The spindle turns a reactor's hot disc at 5 to 20 rpm and feeds it six separate streams of nitrogen. 40 a year.

Datum: top face of the rotary seal's rotor; heights in mm.

- Rotor: bore 50, down to -160, seven O-rings inside. Six 4 mm gas ports, the lowest at -136 and 0°, each next one 18 higher and 60° on. On top a 5 mm pin, 10 high, at radius 29.5 and 90°. An M45 x 1.5 nut goes under the rotor.
- Seal housing: bore 70.1, top at +2, stationary.
- Cooled vessel floor: bore 93, from +2 to +32.
- Quartz hub, 90 across, standing at +14: six 5 mm gas ways on a 26 circle, the first at 0°; radial keyways 8.06 wide at 0°, 180° and 270°, from radius 27 out through the rim.
- Motor coupling: bore 19, from -222 to -197, peak torque 45 N m.

Hub and spindle heat up and grow differently. The hub may fit one way only.

Rotor, nut and coupling go on from below, so the shaft steps down: 50 mm in the rotor, 45 at the thread, 19 at the coupling. The thread is smaller than the O-rings' bore and passes them without cutting them. The side ports lie in the full 50 mm: on the way in the upper six O-rings are dragged over their mouths, and sharp ones could cut them. All six mouths are therefore rounded to 0.5 mm and polished. The spindle is 316L, turned between chuck and centre; its keys are milled and its long gas ways gun-drilled.

The head is 90 mm wide, like the hub, and has 1.5 mm round it in the cooled floor. Under it a 68 mm collar dips into the housing's bore and bears on the rotor, which the nut clamps against it. The head itself runs 2 mm above the housing.

Three radial keys hold the hub's centre and angle while both pieces grow. Their uneven spacing allows one position.

Six 4 mm ways each meet a 3 mm side port. The rotor's pin enters a 5.5 mm hole, which keeps the ports within about half a degree.

At 19 mm the peak torque gives 16 x 45 000 / (π x 19³) = 33 MPa.

The part in CadQuery (millimetres):

```python
"""Spindle. Heights are the machine's: the top face of the seal's rotor, the brief's datum, lies at z = 1198."""

import math
import cadquery as cq

CLEAR = {3: 3.4, 4: 4.5, 5: 5.5, 6: 6.6, 8: 9, 10: 11, 12: 13.5}  # clearance holes
TABLE_Z = 1200
SATELLITES = 6
GAS_WAY = 4
GAS_WAY_PCD = 26
UNION_Z = 1062
UNION_PITCH = 18
SPINDLE_D = 50
SPINDLE_HEAD = 90
SPINDLE_TOP = TABLE_Z + 12
SPINDLE_SEAL_Z = 1040
COUPLING_Z = 932
SPINDLE_THREAD, DRIVE_PIN, DRIVE_PIN_AT = 45, 5, (0, 29.5)
HUB_KEYS = (28, 44, 8, 8, (0, 180, 270))
MOUTH_R = 0.5  # on the side ports, polished: the rotor's O-rings are dragged over them


def turned(*profile):
    """Revolves a profile of (diameter, z) about z."""
    return cq.Workplane("XZ").polyline([(d / 2, z) for d, z in profile]).close().revolve(360, (0, 0, 0), (0, 1, 0))


def bore(d, start, end, at):
    return cq.Workplane("XY", origin=(0, 0, start)).moveTo(*at).circle(d / 2).extrude(end - start)


def polar(r, angle):
    return r * math.cos(math.radians(angle)), r * math.sin(math.radians(angle))


def ring(d, n, start=0):
    return [polar(d / 2, start + 360 * k / n) for k in range(n)]


def radial_keys(body, keys, face):
    """Three keys that stand on a face. In their keyways they hold centre and angle, however the two pieces grow."""
    r0, r1, w, high, angles = keys
    for angle in angles:
        key = (
            cq.Workplane("XY", origin=(0, 0, face))
            .pushPoints([polar((r0 + r1) / 2, angle)])
            .slot2D(r1 - r0, w, angle)
            .extrude(high)
        )
        body = body.union(key)
    return body


def union_ports(body, d, r0, r1):
    """One radial hole for each gas way, each at its own height and with a rounded mouth."""
    for k in range(SATELLITES):
        angle = 360 * k / SATELLITES
        plane = cq.Plane(
            origin=(*polar(r0, angle), UNION_Z + k * UNION_PITCH),
            xDir=(0, 0, -1),
            normal=(*polar(1, angle), 0),
        )
        body = body.cut(cq.Workplane(plane).circle(d / 2).extrude(r1 - r0))
        mouth = (*polar(SPINDLE_D / 2, angle), UNION_Z + k * UNION_PITCH)
        body = body.edges(cq.NearestToPointSelector(mouth)).fillet(MOUTH_R)
    return body


def make_spindle():
    """Its head lies in the cooled base, and seats only with the rotor's pin in its hole. The thread passes the rotor's O-rings untouched."""
    foot, step_z, collar = COUPLING_Z + 44, SPINDLE_SEAL_Z - 22, TABLE_Z - 2
    spindle = turned(
        (0, foot), (18, foot), (19, foot + 0.5), (19, step_z - 2), (23, step_z), (SPINDLE_THREAD - 2, step_z), (SPINDLE_THREAD, step_z + 1),
        (SPINDLE_THREAD, SPINDLE_SEAL_Z + 3), (SPINDLE_D, SPINDLE_SEAL_Z + 10), (SPINDLE_D, collar), (68, collar), (68, collar + 4),
        (SPINDLE_HEAD, collar + 4), (SPINDLE_HEAD, SPINDLE_TOP), (0, SPINDLE_TOP),
    ).rotate((0, 0, 0), (0, 0, 1), 30)  # the seam of the round faces then lies between the ports, clear of their rounding
    spindle = radial_keys(spindle, HUB_KEYS, SPINDLE_TOP)
    spindle = spindle.cut(bore(CLEAR[DRIVE_PIN], collar, SPINDLE_TOP, DRIVE_PIN_AT))  # half a degree each way; the ports overlap for eight
    for k, at in enumerate(ring(GAS_WAY_PCD, SATELLITES)):
        spindle = spindle.cut(bore(GAS_WAY, UNION_Z + k * UNION_PITCH - 4, SPINDLE_TOP, at))
    return union_ports(spindle, 3, GAS_WAY_PCD / 2, SPINDLE_D)


result = make_spindle()
```
